A sheet-steel switchgear box needs a front frame that its lid can seal against. The box is open at the front, 560 long and 320 high outside, with 2 mm walls; the frame gets welded to those edges all round. Measure from the middle of the opening.

A lid with a 4 mm foam gasket closes on it and is taken off for service. A mounting panel, 504 × 220 mm and centred 28 below the middle, has to go in and out straight through the frame with its devices on. The assembled box sits behind an opening 640 long and 343 high, and the lid needs a few millimetres of that height beyond the frame.

It's on a rail cart, so expect vibration, dust and splashes. Thirty a year.

A gasket needs a flat, continuous seat, and the edges of 2 mm sheet offer none. The rim is one closed frame, laser-cut from 5 mm S235: no corner joints to leak, stiff between screws, and thick enough for M6 threads.

The opening is 552 × 280 mm. The panel's lower edge is 138 below the middle, so it passes with 2 mm to spare, and with 24 at each end.

Outside it measures 616 × 320 mm. Height is short, so the rim ends flush with the box above and below, with strips 20 mm wide. Length is free, so it stands out 28 mm at each end.

That puts the four corner screws outside the box, at ±296 and ±120. Two more, at ±150 above and below the middle, halve the long spans so that the foam is pressed evenly. These two enter the box, so the gasket must surround them.

The model, in CadQuery:

```python
"""Box rim. The flat seat of the lid's gasket."""

import cadquery as cq

cabinet_h = 320
rim_w, rim_t, rim_opening = 616, 5, (552, 280)
lid_screw_pitch = (592, 240)


def grid(pitch):
    return [(sx * pitch[0] / 2, sy * pitch[1] / 2) for sy in (-1, 1) for sx in (-1, 1)]


lid_screws = [*grid(lid_screw_pitch), *[(0, s * (cabinet_h + rim_opening[1]) / 4) for s in (-1, 1)]]

opening = cq.Workplane("XY").rect(*rim_opening).extrude(rim_t).edges("|Z").fillet(5)

result = (
    cq.Workplane("XY")
    .rect(rim_w, cabinet_h)
    .extrude(rim_t)
    .edges("|Z")
    .fillet(3)
    .cut(opening)
    .faces(">Z")
    .workplane(origin=(0, 0, 0))
    .pushPoints(lid_screws)
    .hole(6)    # M6
)
```
